Two of these stiffen a delivery robot's plastic lid and join its hinge arms to its lock.

Datum: the top of the lid's inner plate; y runs rearward.
- Above: the lid's plastic crown, its underside 20 mm up and falling away toward both ends. It is joined with elastic glue that needs a 1 mm gap.
- Front: a hinge arm 10 mm wide ends at the datum, with a vertical M5 screw from above at y = -146. A side plate takes two M4 screws, 9.5 mm up, at y = -137 and -126.
- Below: the inner plate, with M4 screws at y = -100, 20 and 138.
- Rear: a cross beam, 6 mm thick, lies on the inner plate from y = 186.5 to 216.5, with an M4 screw at y = 197.
- Prising at the locked lid: 500 N, shared by two.
- 400 a year.

Prising bends the part between hinge arm and lock, so it is a bar on edge: 10 mm wide like the arm, 20 mm high to fill the lid, 360 mm long. It is laser-cut from 6061-T6 plate, then drilled and tapped.

With 250 N in the middle of 343 mm the moment is 21.4 N m. At a section 19 mm high, weakened by a 4 mm hole, W is 361 mm³, so the stress is about 59 MPa. That is far below yield.

The upper edge has a land near each end that touches the crown. Between them it lies 1 mm lower, which sets the glue's thickness without shims. The rear end slopes down with the crown. The front end stands upright at y = -157 to a height of 19 mm, and slopes from there up to the land at y = -149. This clears the crown, and up to that height it leaves 8.25 mm of metal ahead of the M5 screw's hole. An end cut back by 8 mm from foot to top, far more than the crown asks, would leave only 0.25 mm at the upper edge, where the drill may break out.

At the rear the lower edge steps up by 6 mm, so the cross beam fits beneath. A plain 5.5 mm hole passes the M5 screw down into the hinge arm. All other holes are threaded M4.

The model, in CadQuery:

```python
"""Lid rail. Between its two lands it leaves 1 mm for elastic glue; its tail steps over the cross beam.

Here x runs rearward (the brief's y), y runs up from the datum, and z across the rail.
"""

import cadquery as cq

SIDES = (1, -1)  # left, right
LID_PLATE_Z, LID_PLATE_T = 509, 1
NECK_X = 63
NECK_T = 10
NECK_SCREW_Y = -146
KEEPER_SCREWS = [(-144, 488), (-137, 519.5), (-126, 519.5)]  # one in the hinge arm, two in the lid rail
RAIL_W, RAIL_H, RAIL_FROM, RAIL_TO = NECK_T, 20, -157, 203
RAIL_SCREWS = (-100, 20, 138)
BEAM_Y = 201.5
BEAM_W = 30
BEAM_T = 6
BEAM_SCREWS = [(side * NECK_X, 197) for side in SIDES]

RAIL_KEEPERS = [(y, z - LID_PLATE_Z - LID_PLATE_T) for y, z in KEEPER_SCREWS[1:]]

step = BEAM_Y - BEAM_W / 2 - 2
rail_screws = [(y, RAIL_W / 2) for y in RAIL_SCREWS]

result = (
    cq.Workplane("XY")
    .polyline([(RAIL_FROM, 0), (step, 0), (step, BEAM_T), (RAIL_TO, BEAM_T), (RAIL_TO, RAIL_H - 3.5), (182, RAIL_H), (164, RAIL_H), (160, RAIL_H - 1),
               (-126, RAIL_H - 1), (-130, RAIL_H), (RAIL_FROM + 8, RAIL_H), (RAIL_FROM, RAIL_H - 1)])
    .close()
    .extrude(RAIL_W)
    .edges(cq.selectors.NearestToPointSelector((step, BEAM_T, RAIL_W / 2)))
    .fillet(1.5)
    .copyWorkplane(cq.Workplane("XZ"))
    .pushPoints([(NECK_SCREW_Y, RAIL_W / 2)])
    .circle(5.5 / 2)
    .cutThruAll()
    .pushPoints(rail_screws)
    .circle(3.3 / 2)
    .cutThruAll()
    .pushPoints(rail_screws)
    .circle(4 / 2)
    .cutBlind(-10)
    .pushPoints([(BEAM_SCREWS[0][1], RAIL_W / 2)])
    .circle(4 / 2)
    .cutThruAll()
    .copyWorkplane(cq.Workplane("XY"))
    .pushPoints(RAIL_KEEPERS)
    .circle(4 / 2)
    .cutThruAll()
)
```
